A fixed roof is needed to keep dropped screws out of a linear slide. The carriage passes under it on a flat bridge and rises on both sides, so take heights from the bridge's top: the free space is 73 mm wide, and a payload plate sweeps over at 13.5. Each end rests on a tongue 12 mm long and 65.2 wide, its top at 7.2 and its upper corners bevelled at 45 degrees from 3.0 up; beside the tongue a ledge lies at 0.7. The tongues' outer faces are 314 apart, with M3 threads 6 mm in from each, at ±18.5 from the middle. Against one outer face stands a block 10 high; the tongue there is split by a gap 30 wide in its middle, where a roller reaches 6.9 at the outer face. The base's side walls, 97 apart inside, end 14 below the bridge's top, and the machine's guards cover the gaps left at the sides. A 50 N hand push anywhere mustn't make the roof touch the carriage. 800 a year, with longer ones to follow.

The section is the same all along and the length will vary, so it is extruded in 6063-T6, sawn and anodised. I cut it to 313.6 mm, which keeps the sawn end off the block.

The roof is 2.5 mm thick at its edges and 3.5 in the middle, with a slight crown. Two skirts, 2 mm thick and 70 apart outside, hang to 1.5 mm above the bridge and leave 1.5 mm to the carriage at each side. They don't close the sides: away from the carriage a gap 13.5 mm wide and 15.5 high stays open to each of the base's walls, and a screw can drop in there unless the machine's guards are on. The skirts also stiffen the span. With a second moment of about 680 mm⁴, 50 N at mid-span gives 50 × 302³/(48 × 69,000 × 680) = 0.61 mm. Pushed at the edge it twists as well, to about 0.9 mm, which leaves 0.6 to the carriage. An extrusion can bow 0.3 mm over this length, and the roof still clears. Skirts 0.5 mm longer would be stiffer and sink only about 0.8 mm, but the 0.2 then left is less than the bow, and the roof could touch. A longer cover will need a stiffer section.

Four countersunk M3 screws sit just under the crown. The top is at 10.7, leaving 2.8 mm below the payload plate.

The model, in CadQuery:

```python
"""Top cover.

x runs toward the block from the opposite outer face, z up from a level 1 mm above the bridge's top.
"""

import cadquery as cq

SIDES = (-1, 1)
CLEAR = {2.5: 2.9, 3: 3.4, 4: 4.5, 5: 5.5}
FLAT_HEAD_D = 6.72
BASE_L = 290
PLATE_T = 12
BASE_END = PLATE_T + BASE_L
BODY_L = BASE_END + PLATE_T
DIE_R = 0.4
COVER_H = 9.7
COVER_L = BODY_L - 0.4  # the sawn end stays clear of the drive block
COVER_Y, COVER_TOP_Y = 35, 30  # half widths
COVER_SKIRT, COVER_KNEE, COVER_SLOPE, COVER_RISER = 2, 3.3, 7.8, 8.7
COVER_WALL, COVER_ROOF = 2, 6.2
COVER_EDGE = 0.5  # the skirts end 1.5 above the bridge's top, clear of it when the roof is bowed and pushed
COVER_SCREW_Y = 18.5
COVER_SCREW_SEAT = 9
COVER_SINK_D = FLAT_HEAD_D + 2 * (COVER_H - COVER_SCREW_SEAT)
COVER_SCREWS = [(x, s * COVER_SCREW_Y) for x in (PLATE_T / 2, BODY_L - PLATE_T / 2) for s in SIDES]


def both_sides(half):
    """A symmetric outline from its half."""
    return [(-u, v) for u, v in reversed(half)] + half


def cover_section():
    inner = COVER_Y - COVER_WALL
    half = [(inner - COVER_ROOF + COVER_SKIRT, COVER_ROOF), (inner, COVER_SKIRT), (inner, COVER_EDGE), (COVER_Y, COVER_EDGE), (COVER_Y, COVER_SKIRT),
            (COVER_TOP_Y + COVER_SLOPE - COVER_KNEE, COVER_KNEE), (COVER_TOP_Y, COVER_SLOPE), (COVER_TOP_Y, COVER_RISER)]
    return (
        cq.Workplane("YZ")
        .polyline(both_sides(half))
        .threePointArc((0, COVER_H), (-COVER_TOP_Y, COVER_RISER))
        .close()
    )


cover = cover_section().extrude(COVER_L)

# the skirts' lower corners
cover = cover.edges("|X and <Z").fillet(DIE_R)

cover = (
    cover.copyWorkplane(cq.Workplane("XY", origin=(0, 0, COVER_H)))
    .pushPoints(COVER_SCREWS)
    .cskHole(CLEAR[3], COVER_SINK_D, 90)
)

result = cover
```
